Each foot of a landing drone must tilt in two directions to lie flat on stones. This part joins leg and foot through two crossed pivots. The datum is the middle of the lower pivot, which runs along x.

- Foot: two cheeks 18.6 mm apart along x, on a 4 mm screw. The foot's flat plate lies 13 mm below the datum.
- Leg: a tongue 9 mm thick along y and 16 mm wide, leaning 12 degrees with the leg, on a 4 mm screw along y, 16 mm above the datum. Its flat end is level and 14 mm wide, centred under that screw, and lies 5.5 mm below it.
- Each pivot also holds a wave washer, which needs a 0.6 mm gap and gives some friction.
- Tilt: 20 degrees each way on both pivots, then a firm stop.
- Load: 1,000 N upward with 140 N sideways.
- Sand and salt water; 160 a year.

Two crossed pivots 16 mm apart fit in one small block, milled from 6061 and anodised. It is 18 mm along x, which leaves the foot's washer its 0.6 mm.

The top is a fork with a 9.6 mm slot for the tongue and its washer. Each cheek is 4.7 mm thick, so the landing load presses on the screw with 1,000 / (2 × 4.7 × 4) = 27 MPa.

The stops come from the block's own flats. The slot's floor lies 7.6 mm below the upper pivot, where the tongue's corner meets it at 20 degrees. The square heel reaches 10.4 mm below the lower pivot and is 19 mm wide, so its edge meets the foot's plate at the same angle. Between the slot's floor and the lower hole 6.4 mm of metal remains. Both holes are 4.1 mm, for free turning.

The model, in CadQuery:

```python
"""Foot knuckle."""

import math
import cadquery as cq

FOOT_T = 3
ROLL_Z = 16
PITCH_Z = 32
FOOT_SWING = 20
WAVE_GAP = 0.6
KNUCKLE_X, KNUCKLE_Y, TONGUE_X, TONGUE_Y, TONGUE_END = 9, 9.5, 7, 4.5, 5.5


def polar(r, angle):
    return r * math.cos(math.radians(angle)), r * math.sin(math.radians(angle))


def tangent(point, centre, r, side):
    """Where a line from point touches a circle."""
    dx, dy = point[0] - centre[0], point[1] - centre[1]
    x, y = polar(r, math.degrees(math.atan2(dy, dx) + side * math.acos(r / math.hypot(dx, dy))))
    return centre[0] + x, centre[1] + y


def lug(plane, centre, r, *feet):
    """A round eye on a base whose flanks run from the first and the last foot."""
    start = tangent(feet[0], centre, r, -1)
    end = tangent(feet[-1], centre, r, 1)
    return (
        cq.Workplane(plane)
        .polyline([start, *feet, end])
        .threePointArc((centre[0], centre[1] + r), start)
        .close()
    )


PIVOT_HOLE = 4.1


def stop_gap(half, end):
    """How far from a pivot a flat must lie to meet a square heel after FOOT_SWING."""
    return half * math.sin(math.radians(FOOT_SWING)) + end * math.cos(math.radians(FOOT_SWING))


KNUCKLE_HEEL = (ROLL_Z - FOOT_T - KNUCKLE_Y * math.sin(math.radians(FOOT_SWING))) / math.cos(math.radians(FOOT_SWING))
KNUCKLE_RISE = PITCH_Z - ROLL_Z
KNUCKLE_FLOOR = KNUCKLE_RISE - stop_gap(TONGUE_X, TONGUE_END)


def make_foot_knuckle():
    knuckle = lug(
        "XZ",
        (0, KNUCKLE_RISE),
        7,
        (-KNUCKLE_X, KNUCKLE_FLOOR),
        (-KNUCKLE_X, -KNUCKLE_HEEL),
        (KNUCKLE_X, -KNUCKLE_HEEL),
        (KNUCKLE_X, KNUCKLE_FLOOR),
    ).extrude(KNUCKLE_Y, both=True)
    pitch_hole = (
        cq.Workplane("XZ")
        .center(0, KNUCKLE_RISE)
        .circle(PIVOT_HOLE / 2)
        .extrude(KNUCKLE_Y + 1, both=True)
    )
    slot = (
        cq.Workplane("XY", origin=(0, 0, KNUCKLE_FLOOR))
        .box(30, 2 * TONGUE_Y + WAVE_GAP, 30, centered=(True, True, False))
    )
    roll_hole = cq.Workplane("YZ").circle(PIVOT_HOLE / 2).extrude(KNUCKLE_X + 1, both=True)
    return knuckle.cut(pitch_hole).cut(slot).cut(roll_hole)


result = make_foot_knuckle()
```
